This rear end shield closes a motor frame, locates the rotor, which has only 0.3 mm of air round it, and serves as the fixed friction face of a spring-applied brake; 4,000 a year, for hosed-down halls. From the frame's rear face, a 4 mm spigot enters the 120 mm bore, four M5 screws lie on 142 mm, a 20 x 47 x 14 mm bearing sits at 5 to 19 mm with a 35 mm shaft seal behind it, and the friction face is at 27 mm. There a 76 x 52 mm facing presses with 385 N and drags with 4.3 N m, three M5 screws on 92 mm hold the brake magnet, and a rubber band grips a 108 mm seat; a sheet cowl is screwed on at 80.5 mm radius, 19 mm from the frame.

A friction facing rubs on this shield, so it is grey iron, which stands that better than aluminium. It is sand-cast with 2 mm of stock and then turned. The bearing seat and the spigot are cut in one chucking, because any offset between them would come out of the 0.3 mm air gap. The spigot has 0.04 mm of play.

Behind the friction face the wall is 8 mm thick, and the bearing rests against its other side. A circlip groove in front of the bearing holds it both ways, so it locates the rotor.

The magnet's three threads end blind in bosses 19 mm thick, so water can't follow the screws into the motor. Four lugs reach out to 80.5 mm for the cowl. The frame screws pass through the same lugs, with their heads sunk 19 mm, so short screws do. A groove 4 mm wide and 3 mm deep leaves the 108 mm seat for the band.

The part in CadQuery (millimetres):

```python
"""Brake shield."""

from math import cos, radians, sin, tan
import cadquery as cq

DIAGONALS = (45, 135, 225, 315)
DRAFT = 1.5
SAND_STOCK = 2
PLAY = 0.04
LEAD_IN, LEAD_ANGLE = 0.6, 30  # cones that seals, O-rings and press fits enter by
CLEAR = {4: 4.5, 5: 5.5, 6: 6.6, 10: 12}
PITCH = {4: 0.7, 5: 0.8, 6: 1, 8: 1.25}
B6204 = (20, 47, 14)
MOTOR_SEAL = (20, 35, 7)
CLIP_47 = (49.5, 1.75, 4.4, 6.4, 2.5, 7.3)  # DIN 472: groove, thickness, width, lug, hole, gap
FRAME_X = 109
FRAME_L = 139
BARREL_D = 127
STATOR_D = 120
REAR_PCD = 142
REAR_HEAD = 8
LIP = 4
LIP_PLAY = PLAY
REAR_X, REAR_L, REAR_WALL, LUG_W, GUARD_RIBS = FRAME_X + FRAME_L, 27, 8, 18, (28, 152, 208, 332)
BAND_SEAT = 108
BAND_GROOVE = (4, 3)
BRAKE_R, SLEEVE_ANGLES = 46, (30, 150, 270)
BRAKE_TAP = 13.5
COWL_T = 1
COWL_DIAGONAL = 81.5
COWL_SCREW_X = 267
LUG_R = COWL_DIAGONAL - COWL_T


def polar(radius, angle):
    return radius * cos(radians(angle)), radius * sin(radians(angle))


def bolt_circle(diameter, angles=DIAGONALS):
    return [polar(diameter / 2, a) for a in angles]


def lean(depth, angle=DRAFT):
    return depth * tan(radians(angle))


def solid(outline):
    return [(0, outline[0][1]), *outline, (0, outline[-1][1])]


def turned(points):
    """Revolves a half section (radius, height) about the Z axis."""
    return cq.Workplane("XZ").polyline(points).close().revolve(360, (0, 0, 0), (0, 1, 0))


def ring(bore, outside, z0, z1):
    return turned([(bore / 2, z0), (outside / 2, z0), (outside / 2, z1), (bore / 2, z1)])


def lead_in(bore, z, way):
    """Eases the mouth of a bore that runs from z upward (1) or downward (-1)."""
    return turned(solid([(bore / 2 + LEAD_IN, z), (bore / 2 - LEAD_IN, z + way * lean(2 * LEAD_IN, 90 - LEAD_ANGLE))]))


def sectors(inner, outer, angles, z, height, corner=2):
    """Rounded trapezoids between two (radius, half width), one at each angle, widening upward by the draft."""
    points = [(inner[0], -inner[1]), (outer[0], -outer[1]), outer, inner]
    foot = cq.Wire.makePolygon([cq.Vector(x, y, z) for x, y in points], close=True)
    foot = foot.fillet2D(corner, foot.Vertices())
    head = foot.offset2D(lean(height), "intersection")[0].moved(cq.Location(cq.Vector(0, 0, height)))
    pad = cq.Solid.makeLoft([foot, head], True)
    return cq.Workplane("XY").newObject([pad.rotate(cq.Vector(0, 0, 0), cq.Vector(0, 0, 1), a) for a in angles])


SHIELD_LIP = [(STATOR_D / 2 - 0.5, LIP), ((STATOR_D - LIP_PLAY) / 2, LIP - 0.5), ((STATOR_D - LIP_PLAY) / 2, 0)]


def brake_shield_casting():
    lip, seat, floor, face = -LIP - SAND_STOCK, -SAND_STOCK, REAR_L - REAR_WALL, REAR_L + SAND_STOCK
    return (
        turned([(14.5, face), (15.2, floor - SAND_STOCK), (20.8, floor - SAND_STOCK), (21.6, 0), (30, 0), (30.6, floor - 3), (33.5, floor), (51.5, floor),
                (54.5, floor - 3), (55.5, lip), (62, lip), (BARREL_D / 2 - 0.5, seat), (BARREL_D / 2 + 0.5, face)])
        .union(sectors((58, LUG_W / 2 + 2), (LUG_R + SAND_STOCK, LUG_W / 2), DIAGONALS, seat, face - seat))
        .union(sectors((39, 6), (58, 7), SLEEVE_ANGLES, 8, floor - 7, 4))  # bosses in which the brake's screws end blind
        .union(sectors((58, 3), (75, 2.5), GUARD_RIBS, seat, face - seat, 1.5))  # keep fingers out of the cowl
    )


REAR_OUTLINE = [*[(r, -z) for r, z in SHIELD_LIP], (LUG_R, 0), (LUG_R, REAR_L)]
REAR_CLIP = REAR_L - REAR_WALL - B6204[2]
SLEEVES = bolt_circle(2 * BRAKE_R, SLEEVE_ANGLES)

shield = (
    brake_shield_casting()
    .intersect(turned(solid(REAR_OUTLINE)))
    .cut(ring(0, B6204[1], 0, REAR_L - REAR_WALL))
    .cut(ring(0, CLIP_47[0], REAR_CLIP - CLIP_47[1] - 0.1, REAR_CLIP))  # this bearing locates the rotor
    .faces(">Z").workplane(origin=(0, 0, REAR_L))
    .hole(MOTOR_SEAL[1])
    .cut(lead_in(MOTOR_SEAL[1], REAR_L, -1))
)

# Blind threads are drilled two pitches deeper.
shield = (
    shield.faces(">Z").workplane(origin=(0, 0, REAR_L))
    .pushPoints(bolt_circle(REAR_PCD)).cboreHole(CLEAR[5], 9, REAR_L - REAR_HEAD)
    .pushPoints(SLEEVES).hole(5, BRAKE_TAP)
    .pushPoints(SLEEVES).hole(5 - PITCH[5], BRAKE_TAP + 2 * PITCH[5])
    .cut(ring(BAND_SEAT, BAND_SEAT + 2 * BAND_GROOVE[0], REAR_L - BAND_GROOVE[1], REAR_L))
)

for a in DIAGONALS:
    side = cq.Plane(origin=(*polar(LUG_R, a), COWL_SCREW_X - REAR_X), normal=(*polar(-1, a), 0))
    shield = shield.cut(cq.Workplane(side).circle(5 / 2).extrude(9))

result = shield
```
